- Plain wheel at the tail of a robot's track. It turns the belt back and keeps it in line.
- Belt: 16 mm wide, toothed on both faces. Teeth are 1.2 mm high on a solid web. It needs 17.5 mm between guides.
- Load up to 130 N from belt tension, with the drive stalled. Belt speed under 0.1 m/s.
- Datum: the hull's outer face. The wheel must stay clear of it.
- Two 698 bearings (8 × 19 × 6 mm), side by side, begin 5 mm outboard of the datum. The spacer that carries them from the hull is 11.5 mm in diameter.
- Nearest neighbour: a road wheel 30 mm in diameter, its axis 37.2 mm away, or 35.5 mm at the closest belt setting.
- Mass is welcome here, as it balances a load at the front.
- Grit, water, detergent.
- Ten a year.

Since weight at the tail is useful and the place is wet, I turn the wheel from 303 stainless bar, which cuts freely. It weighs about 0.11 kg.

The belt runs on its tooth tips over a smooth 34 mm drum, 17.5 mm wide. The flanges are 37 mm across, so they stand 1.5 mm high and reach past the 1.2 mm teeth to the solid web, which gives them a continuous edge to guide. Toward the road wheel about 2 mm stays free at the closest belt setting.

The wheel starts 0.5 mm off the hull. A 4.5 mm lip with a 16 mm hole clears the spacer and puts the first bearing at its 5 mm. Both bearings are pressed into an 18.99 mm bore, and a circlip in a 20 mm groove closes it. Bore, groove and drum are cut in one chucking, so the belt runs true to the bearings. The outer rim is chamfered by 1.5 mm.

The model, in build123d:

```python
"""Idler. z = 0 is its inboard face, 0.5 mm off the hull's outer face, and z points outboard."""

from build123d import *

EDGE, LEAD_IN = 0.3, 0.5
PRESS = 0.01
BELT_W = 16
FLANGE_T = 1
WHEEL_W = 20.5
RIM_CHAMFER = 1.5
DRUM_W = BELT_W + 1.5  # between the flanges, ISO 17396
DRUM_END = FLANGE_T + DRUM_W
IDLER_D = 37
IDLER_DRUM = 34
B626 = (6, 19, 6, 10.2)  # bore, outside, width, inner ring of a 626; only outside and width are used here, and the 698 has the same
CLIP_GROOVE = 1.1
WHEEL_CLIP_D = 20
WHEEL_LIP_D, WHEEL_LIP_T = 16, 4.5
WHEEL_CLIP_Z = WHEEL_LIP_T + 2 * B626[2]


def outline(corners, plane=Plane.XY):
    """A closed sketch through corners (x, y), or (x, y, radius) where one is rounded."""
    with BuildSketch(plane) as sketch:
        with BuildLine():
            Polyline([corner[:2] for corner in corners], close=True)
        make_face()
        for x, y, *radius in corners:
            if radius:
                fillet(sketch.vertices().sort_by_distance((x, y, 0))[0], radius[0])
    return sketch.sketch


def chamfered(corners):
    """A turned contour (diameter, z), or (diameter, z, chamfer), as plain points (radius, z)."""
    points, out = [Vector(corner[0] / 2, corner[1]) for corner in corners], []
    for k, corner in enumerate(corners):
        beside_it = (points[k - 1], points[(k + 1) % len(points)])
        out += [points[k] + (p - points[k]).normalized() * corner[2] for p in beside_it] if len(corner) > 2 else [points[k]]
    return [(round(p.X, 4), round(p.Y, 4)) for p in out]


def section(corners):
    return outline(chamfered(corners), Plane.XZ)


def turned(contour):
    with BuildPart() as piece:
        revolve(section(contour), Axis.Z)
    return piece.part


def ring(bore, outside, length, z=0):
    return turned([(bore, z), (outside, z), (outside, z + length), (bore, z + length)])


def wheel_contour(flange, drum):
    bore = B626[1] - PRESS
    return [(WHEEL_LIP_D, 0, EDGE), (flange, 0, EDGE), (flange, FLANGE_T), (drum, FLANGE_T), (drum, DRUM_END), (flange, DRUM_END),
            (flange, WHEEL_W, RIM_CHAMFER), (bore, WHEEL_W, LEAD_IN), (bore, WHEEL_LIP_T), (WHEEL_LIP_D, WHEEL_LIP_T)]


flange = IDLER_D
drum = IDLER_DRUM

with BuildPart() as piece:
    revolve(section(wheel_contour(flange, drum)), Axis.Z)
    add(ring(0, WHEEL_CLIP_D, CLIP_GROOVE, WHEEL_CLIP_Z), mode=Mode.SUBTRACT)

result = piece.part
```
